Please design the turning hose connection of a pool cleaner, so that the hose cannot wind up. Take the top of the fixed neck as zero, measuring outward along the axis.

The neck's bore is 37.8 mm. On it lies a 1.5 mm PTFE washer, 37.6 mm inside and 43.8 mm outside. A PP union nut holds the spigot in: its lip has a 39.8 mm bore and runs from 5 to 8 mm. The nut must pass over the finished spigot from the outer end. A 38 mm (1½ in) hose cuff pushes on, and at other times a soft adapter does; both must stay on.

Up to 100 N pulls outward on the hose. In normal running, suction of up to 0.3 bar pulls the spigot inward, and the joint must then seal and still turn. Debris of 16 mm passes through. Chlorinated water with some sand; 30,000 a year.

Acetal slides well on both PTFE and PP and hardly swells in water. Strong shock chlorination is its weak point.

A shoulder, 43.8 mm across and 3 mm thick, sits between washer and lip with 0.5 mm of play. Suction presses it onto the washer, which seals. A 100 N pull brings it against the lip on 212 mm²: 0.5 MPa. Below it, a 37 mm pilot centres the spigot in the neck. Above it, a 39.2 mm journal runs in the lip.

The shank is 38.3 mm, tight in a 38 mm cuff all along. Near the tip it necks to 37 mm and then steps out to a 39 mm barb, which still clears the nut's bore. The water bore is over 31 mm throughout.

The injection mould parts round the shoulder's rim, so no flash lies on the sealing face. Two side slides free the shank and barb.

CAD program (CadQuery, mm):

```python
"""Swivel spigot. The shouldered tube that turns in the neck. A 38 mm hose pushes onto it in place of the soft adapter; its barb holds either.
Z runs outward along the axis, and the top of the fixed neck, the brief's zero, lies at Z = 503"""

from math import radians, tan
import cadquery as cq

NECK_TOP = 503
WASHER_T = 1.5
SHOULDER_T = 3
SHOULDER_R = 21.9
HOSE_D = 38  # push fit for 38 mm (1 1/2 in) pool hose
SPIGOT_FROM, SPIGOT_TO, SPIGOT_BORE_R, SPIGOT_PILOT_R = 495, 553, 16.3, 18.5
SHANK_R, BARB_R = (HOSE_D + 0.3) / 2, (HOSE_D + 1) / 2  # tight in the cuff all along, and 1 mm at the barb
BARB_Z, BARB_NECK_R, BARB_NECK_FROM = 549, 18.5, 543
SPIGOT_JOURNAL_R, SPIGOT_JOURNAL_TO = BARB_R + 0.1, 512.5  # runs in the nut's lip, which the barb has to pass


def slope(angle):
    return tan(radians(angle))


def barb_line(tight=0.0):
    """The spigot's neck, barb and lead-in as (radius, along), or the bore that grips them so tightly."""
    line = [(SHANK_R, BARB_NECK_FROM), (BARB_NECK_R, BARB_Z - 1), (BARB_NECK_R, BARB_Z - 0.3), (BARB_R, BARB_Z), (BARB_R, BARB_Z + 0.6), (BARB_NECK_R - 0.3, SPIGOT_TO)]
    return [(r - tight, z) for r, z in line]


r, low = SPIGOT_PILOT_R, NECK_TOP + WASHER_T
high, taper = low + SHOULDER_T, slope(0.6)
spigot = (
    cq.Workplane("XZ")
    .polyline([
        (SPIGOT_BORE_R + 0.6, SPIGOT_FROM), (r - 0.6, SPIGOT_FROM), (r - 0.1, SPIGOT_FROM + 0.5), (r, low), (SHOULDER_R, low), (SHOULDER_R, high),
        (SPIGOT_JOURNAL_R, high), (SPIGOT_JOURNAL_R, SPIGOT_JOURNAL_TO - 0.5), (SHANK_R, SPIGOT_JOURNAL_TO), *barb_line(),
        (SPIGOT_BORE_R - (SPIGOT_TO - SPIGOT_FROM) * taper, SPIGOT_TO), (SPIGOT_BORE_R, SPIGOT_FROM + 0.6),
    ])
    .close()
    .revolve(360, (0, 0, 0), (0, 1, 0))
)

result = spigot
```
